- Casing for the right end of a flexible 100 A busbar element. It enters a joint sleeve and butts against the next casing.
- Datums: joint middle (x), front face (y, rearward), mid-height (z, down).
- Next casing: hat section 92 high, 27.5 deep; front 77 high, steps at y 13.5.
- Contact block: lugs 11.7 long at x 42 above and x 20 below, z 32.8 to 37.1 from the middle. They push along x with 187 N in all.
- M4 weld nuts, 5.5 pilots: x 78, z ±33.5.
- Earth boss, M6, 10 mm across: welded to the inside of the front at x 66, z 31.8 (below the middle only).
- Earth strap on the front: legs 15.5 x 1 from x 71.5, at z ±39.3, pass back through the steps.
- Insulator: 3 mm studs at x 89, z ±30; lugs 3.7 x 5.7 at x 99, z ±32.
- Collar: 2.9 mm screws at x 111.5, z ±42; its front lies at y 7 from x 119.5.
- Carries earth faults; water must drain.
- 3,000 a year.

Two casings meet inside one sleeve, so this one repeats the 92 x 27.5 mm hat section. It is stamped and bent from 0.8 mm galvanised DX51D, which also conducts the earth current, then painted with the earth faces masked.

- **Key windows:** 12 mm long for the 11.7 mm lugs. The lugs reach 37.1 mm from mid-height and the bend starts at 36.9, so the windows run on through it. Their unequal distances from the tip match the block one way round only. The jointing push bears on two edges of about 4 x 0.8 mm: 187 / 6.4 = 29 MPa.
- **Nut holes:** they end 0.65 mm from the bend, so they are drilled after bending to stay round.
- **Inner end:** from x 111 the front slopes back at 33 degrees to meet the collar, whose front lies 7 mm back.
- **Tip:** its rear corners are bevelled 1.5 mm over 4 mm to enter the sleeve. The front is notched 20 mm deep.
- **Drain:** each side has a 4 mm hole; the lower one lets water out.

The model, in FreeCAD:

```python
"""Right channel. x and z are the brief's; y = 0 lies 18 behind the front face."""

import FreeCAD as App
import Part
from FreeCAD import Vector
import math

HEIGHT = 92
DEPTH = 27.5
TOP, BACK = HEIGHT / 2, 9.5
WEB, STEP, SHOULDER = BACK - DEPTH, -4.5, 38.5
SHEET = 0.8
PLAY = 0.3
INSIDE = SHOULDER - SHEET - PLAY
TIP_X, CHANNEL_L, RAMP_X, RAMP_END, RAMP_ANGLE, RAMP_Z = 0.1, 116, 111, 120.5, 33, 36.5
GUIDE_L, GUIDE_H = 4, 1.5  # bevel of the tip's rear corners
NOTCH_L, NOTCH_MOUTH, NOTCH_FLOOR, NOTCH_R = 20, 36, 21.5, 5
KEYS, KEY_L, KEY_Z, KEY_DEPTH = [(42, 1), (20, -1)], 12, 32.5, 3
WINDOW_X, WINDOW_Z, WINDOW_L, WINDOW_H = 99, 32, 4, 6
DRAIN_X, DRAIN_Y, DRAIN_D = 54, -12.5, 4
MARK_X, MARK_L, MARK_W, MARK_DEPTH = 69, 70, 0.8, 0.2
STRAP_X = 71.5
LEG_END = 87
SLOT_Z = 41.2
NUT_X = 78
NUT_Z = 33.5
NUT_PILOT = 5.5
STUD_X = 89
STUD_Z = 30
STUD_HOLE = 3.4
SCREW_X = 111.5
SCREW_Z = 42
SCREW_HOLE = 3.1
SIDES = (1, -1)


def pad(y, u, v, depth):
    """Extrudes the rectangle that spans u (along x) and v (along z) from y to the back."""
    return Part.makeBox(abs(u[1] - u[0]), depth, abs(v[1] - v[0]), Vector(min(u), y, min(v)))


def prism(points, direction):
    return Part.Face(Part.makePolygon(points + points[:1])).extrude(direction)


def hole(x, y, z, diameter):
    """A hole through the sheet whose front is at y."""
    return Part.makeCylinder(diameter / 2, SHEET, Vector(x, y, z), Vector(0, 1, 0))


def about(middle, size):
    return middle - size / 2, middle + size / 2


def both_sides(half):
    return [(u, -v) for u, v in reversed(half)] + half


def bent(line, normal, thickness, radius):
    """The section of a strip that is bent along its middle line."""
    middle = radius + thickness / 2
    ways = [(b - a).normalize() for a, b in zip(line, line[1:])]
    faces, ends = [], []
    for offset in (-thickness / 2, thickness / 2):
        edges = []
        start = line[0] + normal.cross(ways[0]) * offset
        ends.append(start)
        for corner, before, after in zip(line[1:], ways, ways[1:]):
            setback = middle * math.tan(before.getAngle(after) / 2)
            inward = (after - before).normalize()
            centre = corner + inward * math.hypot(middle, setback)
            first = corner - before * setback + normal.cross(before) * offset
            last = corner + after * setback + normal.cross(after) * offset
            halfway = centre - inward * (first - centre).Length
            edges.append(Part.LineSegment(start, first).toShape())
            edges.append(Part.Arc(first, halfway, last).toShape())
            start = last
        end = line[-1] + normal.cross(ways[-1]) * offset
        edges.append(Part.LineSegment(start, end).toShape())
        ends.append(end)
        faces.append(edges)
    tail = Part.LineSegment(ends[1], ends[3]).toShape()
    head = Part.LineSegment(ends[2], ends[0]).toShape()
    return Part.Face(Part.Wire(faces[0] + [tail] + faces[1][::-1] + [head]))


HALF = SHEET / 2
CHANNEL_LINE = both_sides([(WEB + HALF, SHOULDER - HALF), (STEP + HALF, SHOULDER - HALF),
                           (STEP + HALF, TOP - HALF), (BACK, TOP - HALF)])
RAMP_ROOT = RAMP_X - 1
RAMP_SLOPE = math.tan(math.radians(RAMP_ANGLE))
RAMP_LINE = [(RAMP_ROOT, WEB + HALF), (RAMP_X, WEB + HALF),
             (RAMP_END, WEB + HALF + (RAMP_END - RAMP_X) * RAMP_SLOPE)]
MITRE = [(RAMP_ROOT, WEB + 2.5 * SHEET), (CHANNEL_L, WEB + 2.5 * SHEET + (CHANNEL_L - RAMP_X) * RAMP_SLOPE)]
hand = -1

section = bent([Vector(TIP_X, y, z) for y, z in CHANNEL_LINE], Vector(1, 0, 0), SHEET, SHEET)
channel = section.extrude(Vector(CHANNEL_L - TIP_X, 0, 0))

mitre = [(RAMP_ROOT, WEB), (CHANNEL_L, WEB)] + MITRE[::-1]
guide = [(TIP_X, BACK), (TIP_X, BACK - GUIDE_H), (TIP_X + GUIDE_L, BACK)]
for outline in (mitre, guide):
    channel = channel.cut(prism([Vector(x, y, -TOP) for x, y in outline], Vector(0, 0, HEIGHT)))

ramp = bent([Vector(x, y, -RAMP_Z) for x, y in RAMP_LINE], Vector(0, 0, 1), SHEET, SHEET)
channel = channel.fuse(ramp.extrude(Vector(0, 0, 2 * RAMP_Z))).removeSplitter()

notch = prism([Vector(x, WEB, z) for x, z in both_sides([(NOTCH_L, NOTCH_FLOOR), (TIP_X, NOTCH_MOUTH)])],
              Vector(0, SHEET, 0))
notch = notch.makeFillet(NOTCH_R, [e for e in notch.Edges
                                   if e.CenterOfMass.x > NOTCH_L - 0.01 and abs(e.Length - SHEET) < 0.01])

cuts = [notch]
for side in SIDES:
    cuts.append(pad(WEB, about(WINDOW_X, WINDOW_L), about(side * WINDOW_Z, WINDOW_H), SHEET))
    cuts.append(hole(STUD_X, WEB, side * STUD_Z, STUD_HOLE))
    cuts.append(hole(NUT_X, WEB, side * NUT_Z, NUT_PILOT))
cuts.append(pad(WEB, about(MARK_X, MARK_W), about(0, MARK_L), MARK_DEPTH))
for x, side in KEYS:
    cuts.append(pad(WEB, about(x, KEY_L), (hand * side * KEY_Z, hand * side * TOP), KEY_DEPTH))
for side in SIDES:
    cuts.append(pad(STEP - 2 * SHEET, (STRAP_X - PLAY, LEG_END + PLAY), (side * INSIDE, side * SLOT_Z), 3 * SHEET))
    cuts.append(hole(SCREW_X, STEP, side * SCREW_Z, SCREW_HOLE))
cuts.append(Part.makeCylinder(DRAIN_D / 2, 2 * SHOULDER, Vector(DRAIN_X, DRAIN_Y, -SHOULDER)))

for cut in cuts:
    channel = channel.cut(cut)

result = channel.removeSplitter()
Part.show(result)
```
